Two cross members stiffen the thin floor of a benchtop oven, one over the front pair of feet and one over the rear pair. Design the member. Measure along it from the left foot's axis, and up from the floor's upper face.

- Feet at 0 and 533 mm. Each has an M8 stud that ends 10 mm up, and a weld nut to DIN 929, 14 mm across flats and 6.5 mm high. The nut is welded inside the member, and its 10.5 mm collar sits in the member's hole.
- A rigid insulation slab, which carries the hot chamber, rests on the members 15 mm up.
- Chamber legs stand on the member at 53 and 501 mm. Their soles measure 18 mm along it and 30 mm across.
- Load: 300 N of trays and about 200 N of chamber and insulation, shared by two members. That is 250 N each, spread between the feet.
- Dry, indoors, below 70 °C.
- Quantity: 2,000 a year.

A slab 15 mm above the floor, with nuts and leg soles beneath it, suggests a channel that opens upward. The slab rests on the two edges and everything else sits between them.

It is 1.5 mm DC01, laser-cut and folded, 40 mm wide and 15 mm high. The 37 mm between the walls takes the 30 mm soles clear of the bend radii. The stud tips end 5 mm below the slab.

Over 533 mm, 250 N gives 250 × 533 / 8 = 16,700 N·mm. A flat strip of 40 × 1.5 mm has a modulus of 40 × 1.5² / 6 = 15 mm³, so it would see 1,110 MPa and fold. The channel has about 177 mm³ and sees 94 MPa, without counting the floor sheet.

Its ends run 20 mm past the foot axes, so metal surrounds both 10.6 mm holes, which take the weld nut's 10.5 mm collar. Holes of 9 mm would leave 0.5 mm round an M8 stud, but they would be 1.5 mm too small for the collar, and the nut couldn't seat.

The part in build123d (millimetres):

```python
"""Base channel. The left foot's axis is at x = 95, not at 0; z = 0 is the floor's upper face."""

from itertools import pairwise
from build123d import *

STRAP = 1.5
WELD_NUT_HOLE = 10.6  # takes the M8 weld nut's 10.5 mm collar
FOOT_X = (95, 628)
CHANNEL_W, CHANNEL_H, CHANNEL_END = 40, 15, 20


def side(x):
    return Plane.YZ.offset(x)


def holes(places, d, depth=8):
    with Locations(places):
        Hole(d / 2, depth)


def fold(plane, points, t, length, radius=None):
    """Sheet folded square along the points, its metal on their left; the inside radius is one thickness unless given."""
    radius, line = radius or t, [Vector(p) for p in points]
    normals = [Vector(), *((b - a).normalized().rotate(Axis.Z, 90) for a, b in pairwise(line)), Vector()]
    back = [p + (a + b) * t for p, (a, b) in zip(line, pairwise(normals))]
    with BuildSketch(plane) as section:
        Polygon(*line, *back[::-1], align=None)
        for k in range(1, len(line) - 1):
            outside, inside = (line[k], back[k]) if normals[k].cross(normals[k + 1]).Z > 0 else (back[k], line[k])
            fillet(section.vertices().sort_by_distance(inside)[0], radius)
            fillet(section.vertices().sort_by_distance(outside)[0], radius + t)
    extrude(section.sketch, amount=length, dir=plane.z_dir)


with BuildPart() as channel:
    half, left, right = CHANNEL_W / 2, FOOT_X[0] - CHANNEL_END, FOOT_X[1] + CHANNEL_END
    fold(side(left), [(-half, CHANNEL_H), (-half, 0), (half, 0), (half, CHANNEL_H)], STRAP, right - left)
    holes([(x, 0) for x in FOOT_X], WELD_NUT_HOLE)

result = channel.part
```
